We need a cover for the back of an outdoor motor, which also carries the rotor's rear bearing. Yearly need: 2,000. Measure from the joint with the housing, rearward positive.

The housing has an 82 mm bore with a step 6 mm inside, and four M4 threads on a 90 mm circle, 54 degrees from horizontal. Its outside is an 89 mm tube with ribs at the screws and fins out to 97 mm at left and right.

The bearing is 24 mm outside and lies from 8.5 to 14.5 mm. A wave washer behind it needs 1.5 mm and pushes with 35 N. Inside, a ring-shaped circuit board 78.5 mm across ends at -6.9 mm, with screw heads near its edge, out to 37.9 mm off the axis and up to -5.1 mm; plugs 19 to 30 mm off the axis rise to 9.6 mm at most. A cable gland with an 8 mm long M16 thread enters 24.5 mm off the axis, parallel to it and level with it, on the right seen from behind. Everything but the gland must end by 30 mm. IP65.

A dish with a bearing boss inside and a gland pad outside would waste much bar stock, so I die-cast it in A380 with 2 degrees of draft. Its size keeps the die small. Joint face, spigot, O-ring groove and bearing seat are then turned in one set-up, which keeps the bearing true to the housing.

The dish is 80 mm across and 20 mm deep with a 3 mm floor, and leaves room for the plugs. The boss is 30 mm across, 3 mm of wall round the 24 mm seat, and the seat's floor at 16 mm leaves the 1.5 mm for the wave washer.

The spigot is 81.96 mm across and 5.5 mm long, so it stops short of the housing's step and the joint face seats. A bevel inside its mouth clears the board's screws. The pad makes the metal 9 mm thick at the M16 hole, enough for the gland's thread. The 6 mm rim follows the housing's ribs and fins, and black paint protects it.

The part in CadQuery (millimetres):

```python
"""Rear cover. The motor's rear end shield."""

from math import cos, hypot, radians, sin, tan
import cadquery as cq

SLIP = 0.04  # off a spigot's diameter
LEAD_IN = 0.5
M4_CLEAR = 4.5
M16_D = 16
RIB_CIRCLE, RIB_ANGLE = 90, 54  # the cover's screws, in line with the housing's ribs
RIB_ANGLES = (RIB_ANGLE, 180 - RIB_ANGLE, 180 + RIB_ANGLE, -RIB_ANGLE)
BODY_D = 97
TUBE_D = 89
RIB_BLEND = 1.5
GEAR_BORE = 82
RIM_T = 6
RIM_D = 92
LUG_W = 12.5
PAD_ANGLE = 21.5
PAD_FLARE = 6
COVER_DRAFT, RIM_ROUND, ROOT_BLEND = 2, 0.8, 1
DISH_D, DISH_H, DISH_INSIDE, DISH_WALL, DISH_BLEND = 80, 20, 74, 3, 3.5
COVER_SPIGOT, SPIGOT_BEVEL = 5.5, 1.5  # the bevel clears the board's screws
GLAND_R, GLAND_PAD_D, GLAND_PAD_H = 24.5, 21, 6
SEAT_BOSS_D, SEAT_RELIEF_D, SEAT_RELIEF = 30, 19, 1  # carries the rotor's rear bearing
BODY_GROOVE_D, BODY_GROOVE_W = 78.9, 2.7
REAR_BEARING_OUTSIDE, REAR_BEARING_WIDTH = 24, 6
WAVE_GAP = 1.5
DISH_FLOOR = DISH_H - DISH_WALL
SEAT_FLOOR = DISH_FLOOR - SEAT_RELIEF
SEAT_MOUTH = SEAT_FLOOR - WAVE_GAP - REAR_BEARING_WIDTH - LEAD_IN
COVER_GROOVE = (BODY_GROOVE_D, GEAR_BORE - SLIP, -3.9, BODY_GROOVE_W)  # diameters of floor and mouth, front flank, width


def polar(r, angle):
    return r * cos(radians(angle)), r * sin(radians(angle))


def turned(corners):
    """A turned solid from its half section, given as (diameter, z) corners."""
    points = [(d / 2, z) for d, z in corners]
    return cq.Workplane("XZ").polyline(points).close().revolve(360, (0, 0, 0), (0, 1, 0))


def turned_groove(floor, mouth, z, width):
    beyond = mouth + (0.4 if mouth > floor else -0.4)
    return turned([(floor, z), (beyond, z), (beyond, z + width), (floor, z + width)])


RIB_PLACES = [polar(RIB_CIRCLE / 2, a) for a in RIB_ANGLES]


def ribbed_disc(disc_d, rib_w):
    """A disc with the four screw ribs blended into it."""
    return (
        cq.Sketch()
        .circle(disc_d / 2)
        .push(RIB_PLACES)
        .circle(rib_w / 2)
        .reset()
        .clean()
        .vertices()
        .filter(lambda v: abs(hypot(v.X, v.Y) - disc_d / 2) < 0.01 and abs(v.Y) > 1)
        .fillet(RIB_BLEND)
        .reset()
    )


def cover_outline():
    """The rim follows the housing: a lug behind each rib, a pad behind each row of fins."""
    tips = [polar(BODY_D / 2, a) for a in (-PAD_ANGLE, 0, PAD_ANGLE)]
    feet = [polar(TUBE_D / 2, a) for a in (-PAD_ANGLE - PAD_FLARE, PAD_ANGLE + PAD_FLARE)]
    pad = (
        cq.Workplane()
        .moveTo(*tips[0])
        .threePointArc(tips[1], tips[2])
        .lineTo(*feet[-1])
        .lineTo(*feet[0])
        .close()
    )
    pad = pad.val().fillet2D(RIB_BLEND, pad.vertices(">X").vals())
    return (
        ribbed_disc(RIM_D, LUG_W)
        .face(pad)
        .face(pad, angle=180)
        .clean()
        .vertices()
        .filter(lambda v: abs(hypot(v.X, v.Y) - RIM_D / 2) < 0.01 and abs(v.Y) < RIM_D / 4)
        .fillet(RIB_BLEND)
        .reset()
    )


COVER_SPIGOT_SECTION = [(DISH_INSIDE - 4, 0), (DISH_INSIDE - 4, -COVER_SPIGOT), (GEAR_BORE - SLIP - 2 * LEAD_IN, -COVER_SPIGOT),
                        (GEAR_BORE - SLIP, LEAD_IN - COVER_SPIGOT), (GEAR_BORE - SLIP, 0)]
COVER_BEVEL = [(DISH_INSIDE + 2 * SPIGOT_BEVEL, -COVER_SPIGOT), (DISH_INSIDE - 1, SPIGOT_BEVEL + 0.5 - COVER_SPIGOT)]
COVER_SEAT = [(REAR_BEARING_OUTSIDE + 2 * LEAD_IN, SEAT_MOUTH), (REAR_BEARING_OUTSIDE, SEAT_MOUTH + LEAD_IN), (REAR_BEARING_OUTSIDE, SEAT_FLOOR)]


def cover_room(start=-COVER_SPIGOT):
    """The hollow of the dish, from its mouth at start, round the boss for the rear bearing."""
    slope = tan(radians(COVER_DRAFT))
    section = [(0, start), (DISH_INSIDE - 2 * (start + COVER_SPIGOT) * slope, start), (DISH_INSIDE - 2 * (DISH_FLOOR + COVER_SPIGOT) * slope, DISH_FLOOR),
               (SEAT_BOSS_D + 2 * (DISH_FLOOR - SEAT_MOUTH) * slope, DISH_FLOOR), (SEAT_BOSS_D, SEAT_MOUTH), (0, SEAT_MOUTH)]
    room = turned(section)
    room = room.edges("%CIRCLE").sort(lambda e: e.radius())[:2].fillet(ROOT_BLEND)
    return room.faces(">Z").edges(cq.selectors.RadiusNthSelector(-1)).fillet(DISH_BLEND / 2)


def cover_back():
    """The cover's outside behind the joint face: rim, dish and the gland's pad."""
    rim = (
        cq.Workplane()
        .placeSketch(cover_outline())
        .extrude(RIM_T, taper=COVER_DRAFT)
        .faces(">Z")
        .edges()
        .fillet(RIM_ROUND)
    )
    dish = cq.Workplane(origin=(0, 0, RIM_T)).circle(DISH_D / 2).extrude(DISH_H - RIM_T, taper=COVER_DRAFT)
    gland_pad = cq.Workplane(origin=(GLAND_R, 0, DISH_H)).circle(GLAND_PAD_D / 2).extrude(GLAND_PAD_H, taper=COVER_DRAFT)
    back = rim.union(dish).faces(">Z").edges().fillet(DISH_BLEND).union(gland_pad)
    roots = [w.Edges()[0] for f in back.faces("|Z").vals() for w in f.innerWires()]
    return back.newObject(roots).fillet(RIM_ROUND)


cover = (
    cover_back()
    .union(turned(COVER_SPIGOT_SECTION))
    .cut(cover_room())
    .cut(turned([(0, -COVER_SPIGOT), *COVER_BEVEL, (0, COVER_BEVEL[-1][1])]))
    .cut(turned([(0, SEAT_MOUTH), *COVER_SEAT, (SEAT_RELIEF_D, SEAT_FLOOR), (SEAT_RELIEF_D - 2 * SEAT_RELIEF, DISH_FLOOR), (0, DISH_FLOOR)]))
    .cut(turned_groove(*COVER_GROOVE))
    .copyWorkplane(cq.Workplane(origin=(0, 0, DISH_H + GLAND_PAD_H)))
    .pushPoints(RIB_PLACES)
    .hole(M4_CLEAR)
    .pushPoints([(GLAND_R, 0)])
    .hole(M16_D)
)

result = cover
```
